A spraying quadcopter folds its arms for the van. Please design the clip that holds a folded arm on the right side.

Datum: the outer face of the side beam at arm mid-height; x outward, y rearward, z up. The arm is a carbon tube of 50 mm diameter. Its axis passes through x 149.6, y 0, z 115.5, running rearward, 14 degrees upward and 1.7 degrees inward. It swings in and out along a line that points outward and 14 degrees upward.

The beam is 60 high and can take M5 threads at y -24, z 20 and -20, with 6 mm of metal there.

At rest the stowed arm presses into an upper clip, and out of a lower one, with about 15 N; rough roads add to it. People will also knock the clip from the side. It must let go with a pull of the hand. It lives in spray and sun. We need 200 a year; turned over, it is also the lower clip.

The tube sits far from the beam and at a compound angle, so the part is a long stalk with a tilted jaw. At 200 a year I print it in PA12; a mould with that slanted bore would not pay.

The seat is bored 50.6 along the tube's own axis. The mouth is 54 wide and flares at the lips, so the tube enters freely. Stiff jaws do not have to spring: two pockets, 10.3 in diameter and 2.3 deep, take rubber pads 5 high. The pads stand 48.6 apart, and the tube squeezes each by 0.7 as it snaps past; their hold is to be tested. The pockets lean with the tube: straight opposite each other, their floors would lie about 7 off the middle of the 16 thick jaw, and up to 4.4 of a pad's 10 would hang over its face. So the upper pocket sits 7 rearward along the tube and the lower one 7 forward, which leaves 2.4 of wall beside each.

The stalk is an I-section with a 1.5 web, 2.5 flanges and three cross ribs. It widens from 16 at the jaw to 28 at the foot, where a sideways knock bends it most. The foot is 10 thick and reaches to one side, so both M5 screws stand clear of the stalk.

The model, in CadQuery:

```python
"""Arm clip right, the mirror image of the left one. Here x points inward, so the jaw lies at negative x; y is rearward and z up."""

import math
import cadquery as cq

ARM_Z = 515
ARMS = [("front left", -45, 20, 1), ("front right", -135, 160, -1), ("rear left", 45, 200, -1), ("rear right", 135, 340, 1)]
CLEAR = {3: 3.4, 4: 4.5, 5: 5.5, 6: 6.6}  # clearance holes
BEAM_X = 160
BEAM_W = 30
BLOCK_OUT = 350
FOLD = 135
PIN_X = 42
PIN_Z = 28
CLIP_Y, CLIP_T, CLIP_R, CLIP_BORE, CLIP_MOUTH, CLIP_JAW = 124, 16, 40, 50.6, 54, 20
CLIP_DETENT = 10  # from the seat's centre to the two rubber pads that the tube snaps past
PAD_D = 10
PAD_POCKET = 2.3
PAD_SHIFT = 7  # along the tube, the upper pad rearward and the lower one forward, to keep their leaning pockets within the jaw
CLIP_FOOT_H, CLIP_FOOT_T, CLIP_TOE, CLIP_BOLT_Y, CLIP_BOLT_Z = 56, 10, 16, 100, 20
CLIP_ROOT_T, CLIP_RIB, CLIP_WEB, CLIP_CROSS_RIBS = 28, 2.5, 1.5, (0.24, 0.43, 0.62)


def sin(degrees):
    return math.sin(math.radians(degrees))


def cos(degrees):
    return math.cos(math.radians(degrees))


def folded_arm():
    """Where the folded front left tube passes its clip, seen from the clip's foot; the tube's direction; the way it leaves."""
    frame = cq.Plane(
        hinge_place(0)
        * cq.Location((PIN_X, 0, PIN_Z))
        * cq.Location((0, 0, 0), (0, 1, 0), FOLD)
        * cq.Location((-PIN_X, 0, -PIN_Z))
    )
    seat = frame.origin + frame.zDir * ((CLIP_Y - frame.origin.y) / frame.zDir.y)
    return seat - cq.Vector(BEAM_X + BEAM_W / 2, CLIP_Y, ARM_Z), frame.zDir, frame.xDir * -1


def make_arm_clip_left():
    seat, along, out = folded_arm()
    half, bolts_y = CLIP_FOOT_H / 2, CLIP_BOLT_Y - CLIP_Y
    stalk = [
        (0, -half),
        (26, -half),
        (seat.x - 14, seat.z - CLIP_R - 2),
        (seat.x, seat.z),
        (seat.x - 30, seat.z + 25),
        (CLIP_FOOT_T, half),
        (0, half),
    ]
    head = cq.Workplane("XZ").center(seat.x, seat.z).circle(CLIP_R).extrude(CLIP_ROOT_T, both=True)
    cross_ribs = (
        cq.Workplane("XZ")
        .transformed(rotate=(0, 0, math.degrees(math.atan2(seat.z, seat.x))))
        .pushPoints([(math.hypot(seat.x, seat.z) * part, 0) for part in CLIP_CROSS_RIBS])
        .rect(CLIP_WEB, seat.x)
        .extrude(CLIP_ROOT_T, both=True)
    )
    pockets = (
        cq.Workplane("XZ")
        .polyline(stalk)
        .close()
        .offset2D(-CLIP_RIB)
        .extrude(CLIP_ROOT_T, both=True)
        .cut(cq.Workplane("XZ").rect(2 * CLIP_FOOT_T, 4 * half).extrude(CLIP_ROOT_T, both=True))
        .cut(head)
        .cut(cross_ribs)
        .cut(cq.Workplane().box(4 * seat.x, CLIP_WEB, 4 * seat.x))
    )

    taper = [
        (0, CLIP_ROOT_T / 2),
        (CLIP_FOOT_T, CLIP_ROOT_T / 2),
        (seat.x - CLIP_R, CLIP_T / 2),
        (seat.x + 2 * CLIP_R, CLIP_T / 2),
    ]
    sides = (
        cq.Workplane("XY", origin=(0, 0, -half))
        .polyline([*taper, *((x, -y) for x, y in reversed(taper))])
        .close()
        .extrude(half + seat.z + 2 * CLIP_R)
    )
    # the stalk is an I-section with cross ribs; its flanges widen toward the foot against a knock from the side
    clip = (
        cq.Workplane("XZ")
        .polyline(stalk)
        .close()
        .extrude(CLIP_ROOT_T / 2, both=True)
        .union(cq.Workplane("XZ").center(seat.x, seat.z).circle(CLIP_R).extrude(CLIP_ROOT_T / 2, both=True))
        .intersect(sides)
        .cut(pockets)
    )

    foot = cq.Workplane("XY", origin=(0, bolts_y - CLIP_TOE, -half)).box(
        CLIP_FOOT_T, CLIP_TOE - bolts_y, CLIP_FOOT_H, centered=False
    )
    bolts = (
        cq.Workplane("YZ")
        .pushPoints([(bolts_y, -CLIP_BOLT_Z), (bolts_y, CLIP_BOLT_Z)])
        .circle(CLEAR[5] / 2)
        .extrude(CLIP_FOOT_T)
    )
    clip = clip.union(foot).cut(bolts)

    jaws = cq.Plane(origin=seat, xDir=out, normal=along)
    clip = clip.cut(cq.Workplane(jaws).circle(CLIP_BORE / 2).extrude(CLIP_R, both=True))
    lip = CLIP_MOUTH / 2  # the lips flare as a lead-in
    mouth = [
        (0, CLIP_BORE / 2),
        (4, lip),
        (CLIP_DETENT + 6, lip),
        (CLIP_JAW, lip + 2),
        (CLIP_JAW, CLIP_R + 5),
        (2 * CLIP_R, CLIP_R + 5),
    ]
    clip = clip.cut(
        cq.Workplane(jaws)
        .polyline([*mouth, *((x, -y) for x, y in reversed(mouth))])
        .close()
        .extrude(CLIP_R, both=True)
    )
    for side in (-1, 1):  # the upper pocket, then the lower
        clip = clip.cut(
            cq.Workplane(jaws)
            .transformed(rotate=(-90 * side, 0, 0), offset=(CLIP_DETENT, 0, -side * PAD_SHIFT))
            .circle((PAD_D + 0.3) / 2)
            .extrude(lip + PAD_POCKET)
        )
    return clip


def arm_place(k):
    """x runs out along arm k from the centre of the motor square, and z is up."""
    return cq.Location((0, 0, ARM_Z), (0, 0, 1), ARMS[k][1])


def hinge_place(k):
    across = (0, cos(ARMS[k][2]), sin(ARMS[k][2]))
    return arm_place(k) * cq.Location(cq.Plane(origin=(BLOCK_OUT, 0, 0), xDir=across, normal=(1, 0, 0)))


part = make_arm_clip_left()

result = part.mirror("YZ")
```
